An outrigger arm on a travelling hoist tows its supply cables. This part joins the arm's inner end to the hoist's frame and leads the cables upward. Twelve a year.

Heights count from the part's lower end:
- The arm is a hollow section, 100 mm high and 50 mm wide. It butts against one side, with its axis 50 mm up.
- The frame offers a vertical plate, 8 mm thick, beside the part. The plate's lower edge is 115 mm up and level for 110 mm.
- Two cables, 12 and 9 mm thick, come through the arm one above the other and must leave at the top, protected from sharp edges. Their grommets need 22 mm holes.

Towing pulls with about 100 N, 1,360 mm out along the arm. Mist and wash water must not collect inside.

The cables decide the form: a hollow post that is also their duct. I take 100 × 50 × 3 tube and stand it on end with the 100 mm side along the arm. Its 50 mm face then matches the arm's width, and its 100 mm face fits the level edge of the frame's plate.

At 190 mm long, it overlaps that plate by 75 mm. The tow pull makes 100 N × 1.36 m = 136 Nm, which the two upright seams, 100 mm apart, take as 1.4 kN each. S235 is ample.

Two 22 mm holes in the arm's side, 35 and 65 mm up, let the cables in through grommets. Top and bottom stay open: cables leave above and water runs out below. On a bare sawn rim the cables would chafe at the top, so its inner edge is filed all round to a radius of 1 mm. The post is sawn, drilled and filed, and painted after welding.

The part in build123d (millimetres):

```python
"""Arm post. The cables leave the tow arm through its open top."""

from collections import namedtuple
from build123d import *

Tube = namedtuple("Tube", "w h wall r")
SIDES = (-1, 1)
ARM = Tube(50, 100, 3, 6)
ARM_POST_H = 190
WAY_D = 22
WAY_Z = 15
RIM_R = 1  # inner edge of the top rim, where the cables leave


def hollow(plane, tube):
    """A rectangular hollow section."""
    with BuildSketch(plane) as section:
        RectangleRounded(tube.w, tube.h, tube.r)
        RectangleRounded(tube.w - 2 * tube.wall, tube.h - 2 * tube.wall, tube.r - tube.wall, mode=Mode.SUBTRACT)
    return section.sketch


with BuildPart() as piece:
    extrude(hollow(Plane.XY, ARM._replace(w=ARM.h, h=ARM.w)), ARM_POST_H)
    with Locations(Plane.YZ.offset(-ARM.h / 2)), Locations(*[(0, ARM.h / 2 + s * WAY_Z) for s in SIDES]):
        Hole(WAY_D / 2, ARM.wall)
    fillet(piece.faces().sort_by(Axis.Z)[-1].inner_wires()[0].edges(), RIM_R)

result = piece.part
```
